Spilled liquid and 70% ethanol must stay off the belt drive and cables in the upper arm of a benchtop laboratory robot, and this part covers them from above and at the sides. From the elbow axis, with y towards the tower and z up from the arm frame's underside, the frame is 64 mm wide, ends at y = 286 and carries a lid with its top at z = 30; 3.4 mm holes in the frame's 5 mm floor, reached from below, lie at (±20, 225) and (0, 100) under 10.5 mm holes in the lid; cables rise to z = 38 and run beside the frame to x = ±42 near the tower; the elbow's 74 mm collar hangs from z = 0 down, and a tray closes the underside up to z = −15.3. The tower passes at y = 289 and its light band at y = 287.3, the band only above z = 25 at the top of travel; a shelf is 149 mm above the datum there, a hand may lift the arm here with 50 N, and 200 a year are wanted for 4 to 40 °C.

At 200 a year a steel mould does not pay for a hood of this size, so it is cast in polyurethane in a soft mould and painted. The shape is open below, with a 2.5 mm skin (in the rear wall 3 mm at the rim and 2.1 mm under the roof), and its sides lean in 3 mm over 70 mm, about 2.5 degrees, to leave the mould.

The plan follows what lies inside: a 38.2 mm radius over the elbow, widening to 122 mm at the tower, where cables run beside the frame. The roof is 51 mm high there and falls to about 45 mm over the elbow axis.

Three 9 mm posts go down through the lid and stand on the frame's floor at z = 5. They hold bonded M3 inserts. A 50 N lift at the elbow levers on the rear posts and pulls the front one with 50 × 225/125 = 90 N.

Round the elbow the rim stops at z = 0.3, so the collar stays bare. The rear wall has an opening 65 mm wide and up to z = 28.5 for the frame's end.

CAD program (CadQuery, mm):

```python
"""Arm cover."""

from math import atan2, cos, radians, sin, tan
import cadquery as cq

ROOT, ROOT_X, ARM_SEAM, ARM_H = 286, 61, -15, 28
ELBOW_D = 74
INSERTS = [(-20, 225), (20, 225), (0, 100)]
INSERT_Z = 5


def polar(r, angle):
    return r * cos(radians(angle)), r * sin(radians(angle))


def block(x0, x1, y0, y1, z0, z1):
    return cq.Workplane("XY").box(x1 - x0, y1 - y0, z1 - z0, centered=False).translate((x0, y0, z0))


def disc(d, z0, z1, at=((0, 0),)):
    return cq.Workplane("XY", origin=(0, 0, z0)).pushPoints(at).circle(d / 2).extrude(z1 - z0)


def arm_plan(z, inset):
    """The upper arm's outline: round at the elbow, widening to a square root."""
    r, x, back = ELBOW_D / 2 + 1.2 - inset, ROOT_X - inset, ROOT + 1 - inset / 3
    a = polar(r, -5.3)
    lean = atan2(x - a[0], 246 - a[1])
    t = 200 * tan(lean / 2)  # from the corner to the ends of its 200 mm rounding
    bend = (x - t * sin(lean), 246 - t * cos(lean))
    return (
        cq.Workplane("XY", origin=(0, 0, z))
        .moveTo(-a[0], a[1])
        .threePointArc((0, -r), a)
        .lineTo(*bend)
        .tangentArcPoint((x, 246 + t), relative=False)
        .lineTo(x, back - 3)
        .tangentArcPoint((x - 3, back), relative=False)
        .lineTo(3 - x, back)
        .tangentArcPoint((-x, back - 3), relative=False)
        .lineTo(-x, 246 + t)
        .tangentArcPoint((-bend[0], bend[1]), relative=False)
        .close()
        .val()
    )


def arm_loft(z0, in0, z1, in1):
    return cq.Workplane(obj=cq.Solid.makeLoft([arm_plan(z0, in0), arm_plan(z1, in1)]))


def arm_crown(drop):
    return cq.Workplane("YZ", origin=(0, 230, 51 - drop - 4500)).circle(4500).extrude(100, both=True)


hollow = (
    arm_loft(ARM_SEAM, 2.5, 55, 5.5)
    .cut(block(-70, 70, ROOT - 2, 300, -60, 60))
    .intersect(arm_crown(2.5))
    .cut(disc(9, INSERT_Z, INSERT_Z + 60, INSERTS))  # posts
)

cover = (
    arm_loft(ARM_SEAM, 0, 55, 3)
    .intersect(arm_crown(0))
    .faces(">Z")
    .edges()
    .fillet(3)
    .cut(hollow)
    .cut(block(-50, 50, -50, 11, ARM_SEAM, 0.3))  # bares the collar
    .cut(disc(ELBOW_D + 0.8, ARM_SEAM, 0.3))
    .cut(block(-32.5, 32.5, ROOT - 5, 300, ARM_SEAM, ARM_H + 0.5))
    .cut(disc(4.1, INSERT_Z, INSERT_Z + 7.5, INSERTS))
)

result = cover
```
